Body of a robot arm's wrist joint. Datum: crossing of joint axis Z (cap upward) and port axis X.

- Reducer Ø70 enters from below against z = −19; eight M3 on Ø64, Ø3 clocking pin at radius 31, 180°
- PTFE ring, bore Ø71.5, 1.5 long, pressed on the lower end, z = −42
- Stator Ø50, stopped at z = −1; three leads leave at 266°
- Deck at z = 1: M3 posts at radius 29.5, 60°/180°/300°; sliding brake pin Ø4 × 15 at radius 28, 148°; fixed pin Ø4 at radius 29.5, 168°
- Port face x = 46.65: Ø71 spigot, 4 deep; eight M3 on Ø62; one M2 locking screw from the cap side
- Cap on a plane through z = 24, tilted 21°, high at the port; its skirt laps 2 mm over a Ø74.2 end
- Wires pass from port to a board at z = 21
- 28 N m peak; oil mist, IP54; 6,000 a year

Two crossing barrels with a wire passage between them would waste most of a solid block. At 6,000 a year the housing is gravity die cast in A356 round a sand core, treated to T6 so that threads can be cut straight into it, milled and powder coated.

Both barrels are Ø75, joined by a broad blend on the flanks and a tight one in the crotches. The reducer's seat leaves 2.5 mm of wall, 2.2 mm where the port's core runs behind it, and 0.8 mm under the PTFE ring. Its screws see little: 28 N m / 32 mm / 8 = 109 N each.

Between reducer and deck stands a 20 mm thick ring, which holds the stator, the threads and the brake pin's 16 mm deep guide. A lip 1 mm wide stops the stator. On the port side the core opens the ring outside a 4 mm sleeve, and the wires rise there. The motor leads leave through a slot 8 wide and 2 deep.

The clocking hole is Ø3.1, so that the rim does the centring. The slanted end drops to about z = 10 at the back, which leaves the board open to reach.

CAD program (build123d, mm):

```python
"""Small housing."""

from functools import cache
from math import radians, sqrt, tan
from types import SimpleNamespace as Sizes
from build123d import *

WRIST_STEP = 94.65
LEAD = 0.4  # lead-in chamfer
SLIP = 0.01  # radial play of a hub that is pushed on by hand, and of the pilots that centre the gear
LIP_GAP = 0.1  # a port's lip stays off the flange, so that the screws clamp the floor
POINT = tan(radians(20))  # height of a 140 degree drill point over its radius
THREADS = {  # ISO 261 coarse threads, ISO 273 clearance holes, ISO 4762 heads
    2: Sizes(pitch=0.4, core=1.6, clear=2.4, head=3.8, key=1.5, sink=4.2),
    3: Sizes(pitch=0.5, core=2.5, clear=3.4, head=5.5, key=2.5, sink=6),
    4: Sizes(pitch=0.7, core=3.3, clear=4.5, head=7, key=3, sink=8),
    6: Sizes(pitch=1, core=5, clear=6.6, head=10, key=5, sink=11),
    8: Sizes(pitch=1.25, head=13, key=6),
    12: Sizes(pitch=1.5, core=10.5),  # fine, for the connector
}
RUN_OUT = 1.7  # pitches drilled below a tap


class Seam(Sizes):
    """Hexagon screws stand in a port, drop through keyholes in a flange and lock with a twist; a flat ring covers their heads."""

    step = 0.8  # the flat ring's seat on the flange's side of the spanner gap
    seat_deep = 0.9
    band_cover = 0.6  # of the flat ring as moulded, over its seats
    band_play = 0.5  # it lies against the flange's rim, and stays this far off the step that turns past it
    stretch = 1.03  # seat over moulded bore: 110.9 goes on 114.2, and 71.1 on 73.2

    def __init__(self, **sizes):
        super().__init__(**sizes)
        self.seat_r = self.r - self.seat_deep
        self.bearing_face = self.rim + self.step
        self.first = 180 / self.count
        self.bore_r = self.bolt_r - self.m - 1


LARGE_SEAM = Seam(r=58, rim=2.2, band=6.8, spigot_r=55.5, spigot=2, bolt_r=50, count=10, m=4, tap=7.3, key_d=8.5, twist=9)
SMALL_SEAM = Seam(r=37.5, rim=1.7, band=5.8, spigot_r=35.5, spigot=4, bolt_r=31, count=8, m=3, tap=6, key_d=6.8, twist=12)
RETAINER = Sizes(m=2, length=6, face_r=37, spot_d=4.5, tap=5.3)
STAR = Sizes(seat=5.2, lining=0.8, friction=0.4, thickness=1.2, washer=0.8, spring=3, face=3.5, play=0.1)
SHAFT_FLAT = Sizes(deep=0.6, at=180, run_out=0.3)  # drives the pressure washer and the code wheel
STANDOFF = Sizes(flats=5, m=3, thread=6, lower=20, middle=10, upper=16)  # locked, at 0.8 N m; the cap screws go in dry at 0.4 N m and cannot turn them
BOARD = 1.6
BRACKET = Sizes(thickness=1.5, arm=8.5, ring=6, corner=1.5, bend=1.5, pad_wide=19, pad_deep=12, tab_wide=19, tab=4.5)
BRACKET_PIN = Sizes(d=4, long=40, deep=6, lobe=7, corner=1, board_hole=4.3)  # clocks the bracket, and with it the output encoder's zero, on the deck
GUARD = Sizes(gap=0.5, neck=6, drop=4, wide=15, below=1.5, window=4, window_high=7, tie_below=5)  # the bracket's tongue between wires and brake star
READHEAD = Sizes(deep=8, wide=16, high=4, screws=11, screw=8, gap=0.5)
CODE_WHEEL = Sizes(top=17, hub=3.6, hub_wall=2.5, disc=0.8, screw=3, screw_z=14.9)
TUBE_BEARING = Sizes(section=3, width=4, flange=0.8)  # F6701 and F6703
MAGNET_RING = Sizes(section=7, high=4.4, track=1.4, hub=5, screw_z=2.9, flat=0.3, flat_long=3)  # carries no torque: its set screw is only snug, and comes out for a change of board
TUBE_BUSH = Sizes(skirt=2.2, wall=0.8, lip=0.8, barb=0.3, groove=1, slit=0.5)  # the wires' edge guard
FOOT = Sizes(thickness=2, flange=5.5, screws=3.3, count=4, m=2, screw=5, flat_at=15)  # the cable tube's flange and its screws, outward from the tube's wall
CAP = Sizes(wall=2, proud=0.3, bead=1.3, bead_top=4, crown_from=1.8, pocket_d=6.6, floor=1.8, boss_d=9.4, draft=1.5, screw=6, washer=0.5,
            step=0.4, lap=2, gap=0.4, skirt=0.15, pad=0.4, pad_wide=19, pad_below=11, rib=0.8, rib_wide=2, gate=3)
CLOCK_PIN = Sizes(d=3, long=8, hole=5, free_d=3.1)  # sets the angle of gear and bearing plate in a housing, where it has play as the rim centres them, and of the gripper on its adapter


class Joint(Sizes):
    """One size of joint. The gear has the sizes of a hat-type strain wave unit."""

    slide = 1.5  # length of the slide ring
    slide_wall = 0.8
    lip = 2  # the stator's stop, under the deck
    sleeve = 4  # wall round the stator where the wires pass
    plate_lip = 5  # from the rear bearing to the housing's shoulder
    preload_room = 2
    hub_floor = 3.5  # the output flange, under the front bearing
    pilot = 2.5  # height of the output flange's rim round the circular spline
    relief = 0.15  # of the shaft behind the rear bearing's seat

    def __init__(self, **sizes):
        super().__init__(**sizes)
        seam = self.seam
        self.r = seam.r
        self.room_r = self.r - self.wall
        self.rim_r = self.r - CAP.step
        self.face = -self.out - seam.spigot
        self.spline = -self.out + seam.bearing_face
        self.neck = -self.out + seam.rim + seam.band
        self.end = self.neck - self.slide
        self.race = self.spline + self.spline_w
        self.brim = self.race + self.race_w
        self.plate = self.brim + self.brim_w
        self.shoulder = self.plate + self.plate_w
        self.stack = self.deck - self.lip - self.stack_w
        self.rear = self.shoulder - self.plate_lip - self.bearing.width
        self.collar = self.race + self.cam_hub
        self.cam = self.race - self.cam_w  # the cam lies wholly under the teeth
        self.front = self.cam - 0.5 - self.bearing.width
        self.hub = self.front - self.hub_floor
        self.shaft_r = self.bearing.bore_r - 0.5
        self.flat_r = self.shaft_r - SHAFT_FLAT.deep
        self.shaft_top = self.deck + CODE_WHEEL.top - CODE_WHEEL.disc
        self.star = self.deck + STAR.seat + STAR.lining
        self.washer = self.star + STAR.thickness + STAR.lining
        self.clip = self.washer + STAR.washer + STAR.spring
        self.guard = self.stator_r + self.sleeve + GUARD.gap
        self.board = self.deck + STANDOFF.lower
        self.bracket = self.board + BOARD + STANDOFF.middle
        self.bracket_top = self.bracket + BRACKET.thickness
        self.boss = self.bracket_top + STANDOFF.upper
        self.magnet = self.bracket_top + TUBE_BEARING.flange
        self.tube_foot = self.hub - FOOT.thickness
        self.tube_top = self.magnet + MAGNET_RING.high + LIP_GAP + TUBE_BUSH.skirt
        self.bush = self.tube_top - TUBE_BUSH.skirt
        self.read_r = self.tube_r + MAGNET_RING.section + READHEAD.gap + READHEAD.deep / 2


LARGE = Joint(
    name="Large", seam=LARGE_SEAM, out=70, port=65, wall=4, flank=24, crotch=2, deck=11,
    rim_z=39, slant=19, cap_top=69, cap_r=53.5, cap_round=7, dome=3,
    gear_size=25, gear_r=55, spline_w=10, race_w=20.7, brim_w=3.3, plate_w=4, spline_r=42.5, race_r=44.5, flex_r=31.5,
    gear_bolt_r=51, gear_count=12, gear_screw=35, gear_tap=8.2, flange_bolt_r=38.5, flange_count=16, flange_screw=20, flange_sink=0, m=4,
    bearing=Sizes(name=6805, bore_r=12.5, r=18.5, width=7, inner_r=14.4), hub_r=24,
    cam_w=8.5, cam_hub=0, cam_seat_r=14, collar_r=22, collar_w=3.5, waist_r=14, shaft_bore_r=9.5,  # the cam is solid to 45.2 across, and is screwed
    clutch=Sizes(strip=0.4, wide=2.5, turns=3, free=5.9, newtons=127),  # the star slips at 1.4 N m, 142 N m at the joint
    preload=Sizes(strip=0.5, wide=2.5, turns=2, free=4.5, newtons=160),  # against the wave generator's thrust of 120 N
    clip_w=1.2, clip_deep=0.55, cap_pads=(), dowel_at=233,
    stator_r=42.5, stack_w=32, winding=4.5, gap_r=26, tube_r=8.5, tube_bore_r=7,
    motor=Sizes(torque=1.5, amps=10, peak=2.3, wire="1 mm2 silicone", wire_d=2.5, channel=10, plug=20),  # 15.3 A at the peak; 39 V induced at full speed
    star_arm=10, star_ring=17.5, star_root=20, pin_d=5, pin_guide=19,  # caught at full speed, an arm strikes with 920 N: 950 MPa in the star, 550 in the pin
    pin_r=46, pin_at=165, post_r=48, posts=(45, 135, 225, 315), read_at=225, wheel_r=24, board_r=52.5, board_flat=40,
    sockets=dict(J1=(31, -21), J2=(38, 83), J3=(32, 19), J4=(38, 103), J5=(36.5, 270), J6=(46, 148), J7=(30, 180), J8=(38, 64)),
)
SMALL = Joint(
    name="Small", seam=SMALL_SEAM, out=48, port=WRIST_STEP - 48, wall=3.2, flank=15, crotch=2, deck=1,
    rim_z=24, slant=21, cap_top=57, cap_r=35.3, cap_round=7, dome=1,
    gear_size=14, gear_r=35, spline_w=7, race_w=14.1, brim_w=2.4, plate_w=3, spline_r=25, race_r=26.5, flex_r=18,
    gear_bolt_r=32, gear_count=8, gear_screw=25, gear_tap=6.5, flange_bolt_r=22, flange_count=8, flange_screw=16, flange_sink=3.2, m=3,
    bearing=Sizes(name=6803, bore_r=8.5, r=13, width=5, inner_r=9.95), hub_r=14,
    cam_w=5.5, cam_hub=1.5, cam_seat_r=8.5, collar_r=11, collar_w=2.5, waist_r=9.5, shaft_bore_r=6.5,  # solid only to 25.1, which leaves no room for screws: keyed
    clutch=Sizes(strip=0.2, wide=1.8, turns=3, free=5.5, newtons=32),  # the star slips at 0.25 N m, 25 N m at the joint
    preload=Sizes(strip=0.3, wide=2, turns=2, free=3.8, newtons=60),  # against 40 N
    clip_w=1, clip_deep=0.4, cap_pads=(147, 213), dowel_at=168,
    stator_r=25, stack_w=14, winding=3.3, gap_r=15, tube_r=6, tube_bore_r=5,
    motor=Sizes(torque=0.26, amps=2, peak=0.5, wire="AWG22 silicone", wire_d=1.7, channel=8, plug=14),  # 3.9 A; 34 V
    star_arm=7, star_ring=12.5, star_root=10, pin_d=4, pin_guide=15,  # 480 N: 650 and 570 MPa
    pin_r=28, pin_at=148, post_r=29.5, posts=(60, 180, 300), read_at=180, wheel_r=18, board_r=33.3, board_flat=25,
    sockets=dict(J1=(20, -27), J2=(26.5, 81), J3=(20, 25), J4=(27, 102), J5=(21.5, 266), J6=(28, 121), J7=(26.5, 223)),
)
GEAR_PILOT = Sizes(long=10, relief=0.2)  # the large gear's seat, turned to H7: it centres bearing plate, brim and the rim of the outer race


def profile(points):
    """A half section through (radius, z), to be revolved about Z."""
    with BuildSketch(Plane.XZ) as section:
        Polygon(*points, align=None)
    return section.sketch


def hoop(inner, outer, z0, z1):
    return profile([(inner, z0), (outer, z0), (outer, z1), (inner, z1)])


def polar(r, angle, z=0):
    return Rot(0, 0, angle) * Pos(r, 0, z)


def circle_of(r, count, z=0):
    """Evenly spaced places, half a step off the X axis."""
    return [polar(r, (k + 0.5) * 360 / count, z) for k in range(count)]


FLIP = Rot(180, 0, 0)
RADIAL = Rot(0, 90, 0)


def flipped(places):
    return [place * FLIP for place in places]


def drilled_depth(m, tap):
    return tap + RUN_OUT * THREADS[m].pitch


@cache
def tapped(m, tap):
    """A blind tapped hole down from the origin."""
    core, deep = THREADS[m].core / 2, drilled_depth(m, tap)
    with BuildPart() as hole:
        revolve(profile([(0, 0), (m / 2, 0), (m / 2, -tap), (core, -tap), (core, -deep), (0, -deep - core * POINT)]), Axis.Z)
    return hole.part


@cache
def drilled(d, deep, point=0):
    """A plain hole down from the origin."""
    with BuildPart() as hole:
        revolve(profile([(0, 0), (d / 2, 0), (d / 2, -deep), (0, -deep - d / 2 * point)]), Axis.Z)
    return hole.part


def placed(shape, places):
    return [place * shape for place in places]


def port_seam(x):
    return Plane((x, 0, 0), x_dir=(0, 0, 1), z_dir=(1, 0, 0)).location


def seam_holes(seam):
    return circle_of(seam.bolt_r, seam.count, -seam.spigot)


def retainer_place(r=RETAINER.face_r):
    return Pos(r, 0, -SMALL_SEAM.spigot / 2) * RADIAL


def gear_holes(j, z):
    return circle_of(j.gear_bolt_r, j.gear_count, z)


def clock_place(j, z):
    return polar(j.gear_bolt_r - 1, 180, z)


def posts(j, z):
    return [polar(j.post_r, angle, z) for angle in j.posts]


def pin_place(j, z):
    return polar(j.pin_r, j.pin_at, z)


def dowel_place(j, z):
    return polar(j.post_r, j.dowel_at, z)


def rim_plane(j, lift=0):
    return Plane(Pos(0, 0, j.rim_z + lift) * Rot(0, -j.slant, 0))


def port_recess(seam):
    """The pilot recess of a port, with its lead-in and the gap over its lip."""
    r = seam.spigot_r
    with BuildPart() as recess:
        revolve(profile([(0, -seam.spigot), (r, -seam.spigot), (r, -LIP_GAP - LEAD), (r + LEAD, -LIP_GAP), (seam.r + 1, -LIP_GAP), (seam.r + 1, 1), (0, 1)]), Axis.Z)
    return recess.part


def port_cutters(seam, place):
    cutters = [port_recess(seam), *placed(tapped(seam.m, seam.tap), seam_holes(seam))]
    if seam is SMALL_SEAM:
        cutters += [retainer_place() * drilled(THREADS[RETAINER.m].clear, 3), retainer_place() * FLIP * drilled(RETAINER.spot_d, 2)]
    return [place * cutter for cutter in cutters]


def tee(j, bottom, top, reach):
    """Barrel and port of one diameter, joined by a blend that is broad on the flanks and tight in the crotches."""
    r, far = j.r, 2 * (j.r + j.crotch) - j.flank
    with BuildPart() as barrel:
        with BuildSketch(Plane.XY.offset(bottom)):
            Circle(r)
        extrude(amount=top - bottom)
        extrude(profile([(0, -j.flank), (2 * r, -far), (2 * r, far), (0, j.flank)]), 2 * r, both=True, mode=Mode.SUBTRACT)
    with BuildPart() as port:
        with BuildSketch(Plane.YZ):
            Circle(r)
        extrude(amount=reach)
        extrude(profile([(j.flank, 0), (far, -2 * r), (far, 2 * r)]), 2 * r, both=True, mode=Mode.INTERSECT)
    skin = [*barrel.faces().filter_by(GeomType.CYLINDER), *barrel.faces().filter_by(Plane.XY), *port.faces().filter_by(GeomType.CYLINDER), *port.faces().filter_by(Plane.YZ)]
    quarter = (1, sqrt(0.5), 1)
    rows = ((0, r, j.flank), (r, r, j.crotch), (r, 0, j.crotch))
    for side in (1, -1):
        for way in (1, -1):
            net = [[(x, side * y, way * (x + blend)), (x, side * y, way * x), (x + blend, side * y, way * x)] for x, y, blend in rows]
            skin.append(Face.make_bezier_surface(net, [[u * v for u in quarter] for v in quarter]))
        tip, ends = (j.flank, side * r, 0), [(0, side * r, way * j.flank) for way in (1, -1)]
        skin.append(Face(Wire([Edge.make_line(*ends), *(Edge.make_tangent_arc(tip, (-1, 0, 0), end) for end in ends)])))
    return Solid(Shell(skin)).fix()


def port_room(j, reach):
    """The cored way from the port, past the stator's sleeve, up to the drive board."""
    inner, ring = j.room_r - 0.5, j.port - j.seam.spigot - j.seam.tap - j.wall
    ledge, sleeve = j.shoulder + j.gear_tap + j.wall + 1, j.stator_r + j.sleeve
    with BuildPart() as seats:
        revolve(hoop(0, j.r - 0.3, j.end, j.deck), Axis.Z)
        extrude(profile([(j.r, ledge), (j.r, j.deck + 1), (sleeve, j.deck + 1), (sleeve, ledge + j.wall)]), j.r, both=True, mode=Mode.SUBTRACT)
    with BuildPart() as room:
        with BuildSketch():
            Polygon((0, 0), (reach, 0), (reach, j.seam.bore_r), (ring, j.seam.bore_r), (ring - j.wall, inner), (0, inner), align=None)
        revolve(axis=Axis.X)
        add(seats.part, mode=Mode.SUBTRACT)
    return room.part


def lead_channel(j):
    """Inner and outer end of the channel in the deck that takes the motor leads out under the brake star."""
    return [polar(r - j.motor.channel / 2, j.sockets["J5"][1], j.deck).position for r in (j.stator_r - 2, j.room_r - 0.5)]


def housing_outside(j, stock=0):
    """The tee, and on its slanted end the spigot for the cap."""
    with BuildPart() as body:
        add(tee(j, j.end - stock, j.cap_top, j.port + stock))
        split(bisect_by=rim_plane(j, -CAP.lap - CAP.gap), keep=Keep.BOTTOM)
        revolve(hoop(0, j.rim_r, j.deck, j.cap_top), Axis.Z)
        split(bisect_by=rim_plane(j, stock), keep=Keep.BOTTOM)
    return body.part


def housing_seats(j):
    """From the output end: the gear's seat, its shoulder, and the stator's seat as far as its stop."""
    gear = [(j.gear_r + LEAD, j.end), (j.gear_r, j.end + LEAD), (j.gear_r, j.shoulder)]
    if j is LARGE:
        r, clear_r, pilot = j.gear_r + SLIP, j.gear_r + GEAR_PILOT.relief, j.shoulder - GEAR_PILOT.long
        gear = [(clear_r + LEAD, j.end), (clear_r, j.end + LEAD), (clear_r, pilot - 1), (r, pilot), (r, j.shoulder)]
    return [*gear, (j.stator_r + LEAD, j.shoulder), (j.stator_r, j.shoulder + LEAD), (j.stator_r, j.deck - j.lip), (j.stator_r - 1, j.deck - j.lip)]


j = SMALL

step_r = j.seam.seat_r - j.slide_wall
bores = [(0, j.end), *housing_seats(j), (j.stator_r - 1, j.deck), (j.room_r, j.deck), (j.room_r, j.cap_top), (0, j.cap_top)]
with BuildPart() as body:
    add(housing_outside(j))
    revolve(profile(bores), Axis.Z, mode=Mode.SUBTRACT)
    add(port_room(j, j.port), mode=Mode.SUBTRACT)
    revolve(hoop(step_r, j.r + 1, j.end, j.neck), Axis.Z, mode=Mode.SUBTRACT)
    add(placed(tapped(j.m, j.gear_tap), flipped(gear_holes(j, j.shoulder))), mode=Mode.SUBTRACT)
    add(placed(tapped(STANDOFF.m, STANDOFF.thread + 1), posts(j, j.deck)), mode=Mode.SUBTRACT)
    add(pin_place(j, j.deck) * drilled(j.pin_d, j.pin_guide + 1, POINT), mode=Mode.SUBTRACT)
    add(clock_place(j, j.shoulder) * FLIP * drilled(CLOCK_PIN.free_d, CLOCK_PIN.hole, POINT), mode=Mode.SUBTRACT)
    add(dowel_place(j, j.deck) * drilled(BRACKET_PIN.d, BRACKET_PIN.deep + 1, POINT), mode=Mode.SUBTRACT)
    with BuildSketch(Plane.XY.offset(j.deck)):
        inner, outer = (Vector(end.X, end.Y) for end in lead_channel(j))
        SlotCenterPoint((inner + outer) / 2, outer, j.motor.channel)
    extrude(amount=-j.lip, mode=Mode.SUBTRACT)
    add(port_cutters(j.seam, port_seam(j.port)), mode=Mode.SUBTRACT)

result = body.part
```
